This cover closes the drive side of a pump's crankcase, holds one crankshaft bearing and the shaft seal, and centres a gearbox flange of 110 mm bore. Measured from the hub's outer face, it enters a 72 mm bore 27 mm deep, is held by four M8 screws on a 62 mm square, and backs up a taper roller bearing cup, 62 mm across and 17 mm wide, 4.75 mm inside the face; a 30 × 52 × 7 mm seal runs on the 30 mm shaft anywhere from 4 mm inside to 15 mm outside, and a 68 × 2 mm O-ring closes the hub bore. The bearing loads it with 11.5 kN radially and about 4 kN outward, in oil at up to 80 °C, and 4,000 are needed a year.

Die-cast A380 gives the cored shape at this volume, and only the fits, the joint face and the O-ring groove are machined. The spigot is 71.95 mm across, 0.05 mm under the hub bore, and 22 mm long, so it surrounds the whole cup with about 5 mm of wall.

The cup seat is bored 61.96 mm. Aluminium outgrows steel by about 62 × 10⁻⁵ mm per degree, or 0.037 mm from 20 to 80 °C, so the 0.04 mm of interference just lasts for a cup of full size. Cups may be up to 0.016 mm under size, and the smallest is then about 0.013 mm loose at 80 °C; it does not creep, as the plungers always load it toward the same side. Twelve ribs 2.8 mm thick carry the back of the cup, which avoids a heavy solid shoulder in the casting.

The seal goes in from outside, 7.3 mm deep, down to a shoulder with a 47 mm opening, so it can be changed with the cover in place. The O-ring groove leaves 1.65 mm for the 2 mm cord, a squeeze of 17.5%. The flange is 7 mm thick and 88 mm square, and its corners are turned to 110 mm to centre the gearbox.

The part in FreeCAD (millimetres):

```python
"""Open cover."""

import math
import FreeCAD as App
import Part
from FreeCAD import Vector

PLAY = 0.05
STOCK = 0.5
SEAL_LEAD = 0.7
HUB_HALF = 44
HUB_Y = 88
HUB_BORE = 72
BOLT_AT = 31
BOLTS = [(a, b) for a in (-BOLT_AT, BOLT_AT) for b in (-BOLT_AT, BOLT_AT)]
COVER_T, CENTRING_D = 7, 110  # 110 centring for a gearbox or motor flange
SPIGOT_L = 22
CUP_TIGHT = 0.04
GLAND_W, GLAND_DEPTH = 2.7, 1.65  # groove for a 2 mm O-ring
SHAFT_SEAL_D = 52
SHAFT_SEAL_DEPTH = 7.3
SEAL_SHOULDER_D, SEAL_SHOULDER_T, SEAL_COLLAR_D, SHELF = 47, 2, 56.5, 2
SHOULDER = 62
BEARING_D = 62
BEARING_T = 21.25
CUP_SHOULDER_D = 53.5


def tan(degrees):
    return math.tan(math.radians(degrees))


def polar(radius, degrees):
    angle = math.radians(degrees)
    return Vector(radius * math.cos(angle), radius * math.sin(angle), 0)


def turned(profile):
    """A solid of revolution about z, from (radius, z) corners."""
    points = [Vector(r, 0, z) for r, z in profile]
    face = Part.Face(Part.makePolygon(points + points[:1]))
    return face.revolve(Vector(0, 0, 0), Vector(0, 0, 1), 360)


def outline(arcs, inset, z):
    """A closed wire of (centre, radius, start, end) arcs, with lines across the gaps."""
    turns = [
        [centre + polar(radius - inset, t) + Vector(0, 0, z) for t in (start, (start + end) / 2, end)]
        for centre, radius, start, end in arcs
    ]
    edges = []
    for turn, following in zip(turns, turns[1:] + turns[:1]):
        edges.append(Part.Arc(*turn).toShape())
        if turn[2].distanceToPoint(following[0]) > 1e-6:
            edges.append(Part.LineSegment(turn[2], following[0]).toShape())
    return Part.Wire(edges)


def drafted(arcs, z, end_z, taper):
    """A solid that narrows from the outline at z to end_z."""
    inset = abs(end_z - z) * tan(taper)
    return Part.makeLoft([outline(arcs, 0, z), outline(arcs, inset, end_z)], True, True)


def lead_in(d, depth, z=0):
    """The 30 degree chamfer at the mouth of a bore that runs down from z."""
    return turned([(0, z), (d / 2 + depth * tan(30), z), (d / 2, z - depth), (0, z - depth)])


CUP_FLOOR = SHOULDER + BEARING_T - HUB_Y
SEAL_FLOOR = COVER_T - SHAFT_SEAL_DEPTH


def bearing_cover_outside():
    # a square with its corners cut off by a circle, and a radius of 4 where they meet
    rim, corner = CENTRING_D / 2 + STOCK, 4
    lean = math.degrees(math.acos((HUB_HALF - corner) / (rim - corner)))
    arcs = []
    for side in (0, 90, 180, 270):
        first, second = side + lean, side + 90 - lean
        arcs += [
            (polar(rim - corner, first), corner, side, first),
            (Vector(0, 0, 0), rim, first, second),
            (polar(rim - corner, second), corner, second, side + 90),
        ]
    flange = drafted(arcs, -STOCK, COVER_T, 2)
    top_edges = [e for e in flange.Edges if all(abs(v.Z - COVER_T) < 1e-5 for v in e.Vertexes)]
    flange = flange.makeFillet(1, top_edges)
    spigot = turned([
        (0, -STOCK),
        (HUB_BORE / 2 + 0.6, -STOCK),
        (HUB_BORE / 2 + 0.3, -STOCK - SPIGOT_L),
        (0, -STOCK - SPIGOT_L),
    ])
    return flange.fuse(spigot).removeSplitter()


def bearing_cover_core():
    cup, collar, neck, under = BEARING_D / 2, SEAL_COLLAR_D / 2, SEAL_SHOULDER_D / 2, SEAL_FLOOR - SEAL_SHOULDER_T
    seal_seat = [(collar + 0.2, SHELF), (collar, under), (neck + 0.2, under), (neck, SEAL_FLOOR + STOCK), (0, SEAL_FLOOR + STOCK)]
    core = turned([(0, -SPIGOT_L - STOCK), (cup - 0.2, -SPIGOT_L - STOCK), (cup - 0.9, SHELF), *seal_seat])

    # they carry the bearing
    corner = 0.8
    x, y = (BEARING_D - CUP_SHOULDER_D) / 2 - corner, 2.8 / 2 - corner
    rib = drafted([
        (Vector(cup + x, y, 0), corner, 0, 90),
        (Vector(cup - x, y, 0), corner, 90, 180),
        (Vector(cup - x, -y, 0), corner, 180, 270),
        (Vector(cup + x, -y, 0), corner, 270, 360),
    ], SHELF, CUP_FLOOR - STOCK, 3)
    ribs = [rib.rotated(Vector(0, 0, 0), Vector(0, 0, 1), 30 * i) for i in range(12)]
    core = core.cut(ribs)

    bolt_hole = turned([(0, -STOCK), (4.7, -STOCK), (4.3, COVER_T), (0, COVER_T)])
    return core.fuse([bolt_hole.translated(Vector(a, b, 0)) for a, b in BOLTS])


SPIGOT_R = (HUB_BORE - PLAY) / 2
SPIGOT_GROOVE = -2


def bearing_cover():
    """The casting with its fits, joint face and O-ring groove turned, but without the seal's bore."""
    groove, cup = HUB_BORE / 2 - GLAND_DEPTH, (BEARING_D - CUP_TIGHT) / 2
    machined = turned([
        (0, COVER_T),
        (CENTRING_D / 2, COVER_T),
        (CENTRING_D / 2, 0),
        (SPIGOT_R, 0),
        (SPIGOT_R, SPIGOT_GROOVE),
        (groove, SPIGOT_GROOVE),
        (groove, SPIGOT_GROOVE - GLAND_W),
        (SPIGOT_R, SPIGOT_GROOVE - GLAND_W),
        (SPIGOT_R, 1 - SPIGOT_L),
        (SPIGOT_R - 1, -SPIGOT_L),
        (cup + 0.5, -SPIGOT_L),
        (cup, 1 - SPIGOT_L),
        (cup, CUP_FLOOR),
        (0, CUP_FLOOR),
    ])
    return bearing_cover_outside().cut(bearing_cover_core()).common(machined)


# the seal goes in from outside, down to a shoulder
seal_bore = Part.makeCylinder(SHAFT_SEAL_D / 2, SHAFT_SEAL_DEPTH, Vector(0, 0, SEAL_FLOOR))
cover = bearing_cover().cut(seal_bore).cut(lead_in(SHAFT_SEAL_D, SEAL_LEAD, COVER_T))

result = cover.removeSplitter()
Part.show(result)
```
